A spring-applied brake grips a thin disc, and this hub joins that disc to the motor shaft while letting it slide. Depths run rearward from the shaft's shoulder.
- Shaft: 24.98 mm seat, circlip groove starting at 22, parallel key 8 x 7 x 20 centred at 11 and standing 3 above the shaft.
- Disc: steel, 2.5 thick, at 6.2 to 8.7. Its inside is cut to suit the hub.
- The brake's armature and body surround the hub with a 54 mm bore.
- The brake is pushed on from the rear, unseen, with the disc loose between its three spacers, up to 2 mm off centre and at any angle. It must find its own way onto the hub.
- Torque up to 60 N m, reversing, with little play.
- Dry, warm air with lining dust.
- 4,000 needed a year.

Sliding and torque together ask for teeth. I take 22 of module 2, hobbed in C45, 48 mm over the tips. That leaves 3 mm all round inside the 54 bore.

At the 22 mm pitch radius, 60 N m is 2.7 kN. Spread over 22 teeth, 2.5 mm of disc and 3.5 mm of depth, it presses with 14 MPa. The key is loaded harder: 4.8 kN on about 12 x 3 mm of flank is 133 MPa, still well within C45.

Blind assembly shapes the rear end. A 45° cone runs down from the tips to 40 mm, and a 60° notch 5 mm deep in every gap leaves the teeth pointed. The cone is there to centre the disc, and the points to turn it into mesh.

Alone, they don't always manage it, and the need that the brake find its own way is missed. The disc is 41 mm across its tooth tips, so the cone catches it only up to 0.5 mm off centre, not 2. Its teeth are flat and 2.2 mm wide at the tips, so at about half of all angles a point lands square on one and turns nothing. So I have the fitter lead the disc on. With the brake's coil on, centre the disc with a stepped plug from the rear, 53.9 mm in the brake's bore and 40.9 mm in the disc, switch the coil off so that the springs clamp it there, and draw the plug. With 0.05 mm of play at each step, the disc is then within 0.1 mm of the brake's centre, which leaves 0.4 of the cone's 0.5 mm for the brake's own error. Push the brake on, turning the shaft by up to half a tooth, about 8°, until the points enter the disc. Then switch the coil on again for the rest of the way: the teeth have only 0.05 mm of play a side, so the disc must be free to centre itself on them.

The hub is 22 long, filling the space from shoulder to circlip. The disc runs on full teeth, well ahead of the points.

The model, in FreeCAD:

```python
"""Brake hub."""

import math
import FreeCAD as App
import Part
from FreeCAD import Vector

LEAD = 0.5  # lead-in chamfer
HUB_L = 22
HUB_BORE = 25
SPLINE_MODULE = 2
SPLINE_TEETH = 22
HUB_CONE, POINT_L, POINT_ANGLE = 4, 5, 60  # lead-in for the disc, which a plug has centred; the shaft is turned until the points enter it
KEY_W = 8
KEYWAY_DEPTH = 3.3
ORIGIN, UP = Vector(0, 0, 0), Vector(0, 0, 1)


def polar(r, angle):
    return Vector(r * math.cos(math.radians(angle)), r * math.sin(math.radians(angle)), 0)


def slope(depth, angle):
    return depth * math.tan(math.radians(angle))


def section(points):
    """Half section of a round piece, from (r, z)."""
    corners = [Vector(r, 0, z) for r, z in points]
    return Part.Face(Part.makePolygon(corners + corners[:1]))


def spline_outline(tip_r, root_r, thicker):
    """Involute teeth of 20 degrees, one on +x."""
    pitch_r = SPLINE_MODULE * SPLINE_TEETH / 2
    base_r = pitch_r * math.cos(math.radians(20))

    def half_tooth(r):
        pressure = math.acos(min(base_r / r, 1))
        involute = math.tan(math.radians(20)) - math.radians(20) - math.tan(pressure) + pressure
        return math.degrees((math.pi * SPLINE_MODULE / 2 + thicker) / (2 * pitch_r) + involute)

    step = 360 / SPLINE_TEETH
    edges = []
    for middle in (k * step for k in range(SPLINE_TEETH)):
        for side in (-1, 1):
            foot, *flank = (polar(r, middle + side * half_tooth(r)) for r in (root_r, base_r, pitch_r, tip_r))
            edges.append(Part.LineSegment(foot, flank[0]).toShape())
            edges.append(Part.Arc(*flank).toShape())
        edges.append(Part.Arc(polar(tip_r, middle - half_tooth(tip_r)), polar(tip_r, middle),
                              polar(tip_r, middle + half_tooth(tip_r))).toShape())
        edges.append(Part.Arc(polar(root_r, middle + half_tooth(root_r)), polar(root_r, middle + step / 2),
                              polar(root_r, middle + step - half_tooth(root_r))).toShape())
    return Part.Face(Part.Wire(Part.sortEdges(edges)[0]))


SPLINE_R = SPLINE_MODULE * SPLINE_TEETH / 2
HUB_TIP_R, DISC_TIP_R = SPLINE_R + SPLINE_MODULE, SPLINE_R - 0.75 * SPLINE_MODULE


def tooth_pointer():
    """What a pointed cutter takes from the end of a tooth gap on +x, below z = 0."""
    half = slope(POINT_L, POINT_ANGLE / 2)
    profile = Part.Face(Part.makePolygon([
        Vector(DISC_TIP_R, 0, -POINT_L),
        Vector(DISC_TIP_R, half, 0),
        Vector(DISC_TIP_R, -half, 0),
        Vector(DISC_TIP_R, 0, -POINT_L),
    ]))
    groove = profile.extrude(Vector(HUB_TIP_R - DISC_TIP_R + 1, 0, 0))
    # half a cone rounds the inner end of the groove
    end = Part.makeCone(0, half, POINT_L, ORIGIN, UP, 180)
    end.Placement = App.Placement(Vector(DISC_TIP_R, 0, -POINT_L), App.Rotation(UP, 90))
    return groove.fuse(end).removeSplitter()


tip = HUB_TIP_R
hub = spline_outline(tip, SPLINE_R - 1.25 * SPLINE_MODULE, 0).extrude(Vector(0, 0, HUB_L))
blank = section([(HUB_BORE / 2 + LEAD, 0), (tip + 1, 0), (tip + 1, HUB_L - HUB_CONE - 1), (tip - HUB_CONE, HUB_L), (HUB_BORE / 2, HUB_L),
                 (HUB_BORE / 2, LEAD)]).revolve(ORIGIN, UP, 360)
# the seam lies in a tooth gap and in the keyway
hub = hub.common(blank.rotated(ORIGIN, UP, 180 / SPLINE_TEETH))

pointer = tooth_pointer().translated(Vector(0, 0, HUB_L))
hub = hub.cut([pointer.rotated(ORIGIN, UP, (k + 0.5) * 360 / SPLINE_TEETH) for k in range(SPLINE_TEETH)])
hub = hub.cut(Part.makeBox(HUB_BORE / 2 + KEYWAY_DEPTH, KEY_W, HUB_L, Vector(0, -KEY_W / 2, 0)))

result = hub.removeSplitter()
Part.show(result)
```
